The magnets of a motor's rotor are brittle and run close to the stator. A cover has to keep them, and any chip that breaks off, out of the air gap.

- Magnets: 20 of them, 4.3 g each, 29 mm long, forming a cylinder 53.5 mm across. Their weight acts about 25.4 mm from the axis.
- In front they end at a flange 54 mm across; the cover slides on from the rear and is bonded.
- Stator bore: 55 mm, with a clear gap of 0.5 mm to be kept.
- The field must pass through the cover into the stator.
- Speed: 2,500 rpm in use, 3,250 rpm if the load is lost.
- 800 a year.

Every tenth of a millimetre here widens the magnetic gap, so the cover should be as thin as it can be handled. Between the magnets and a 54 mm outside there is 0.25 mm a side; I give 0.05 mm to glue and 0.2 mm to metal.

The load allows it. At 3,250 rpm each magnet pulls outward with 0.0043 × 0.0254 × 340² = 12.6 N. If the glue under all twenty failed, the band would carry 20 × 12.6 / 2π = 40 N over 0.2 × 29 mm, about 7 MPa.

Stainless 304 is only slightly magnetic even after drawing, so it doesn't short the poles together as plain steel would. The band is a 29 mm length of thin drawn tube, as long as the magnets and flush with the flange. It is sawn on a plug, which keeps it round, and brushed so that no burr catches on the magnets.

The model, in build123d:

```python
"""Rotor band."""

from build123d import *

MAGNET_L = 29
BAND_D, BAND_WALL = 54, 0.2

with BuildPart() as band:
    with BuildSketch():
        Circle(BAND_D / 2)
        Circle(BAND_D / 2 - BAND_WALL, mode=Mode.SUBTRACT)
    extrude(amount=MAGNET_L)

result = band.part
```
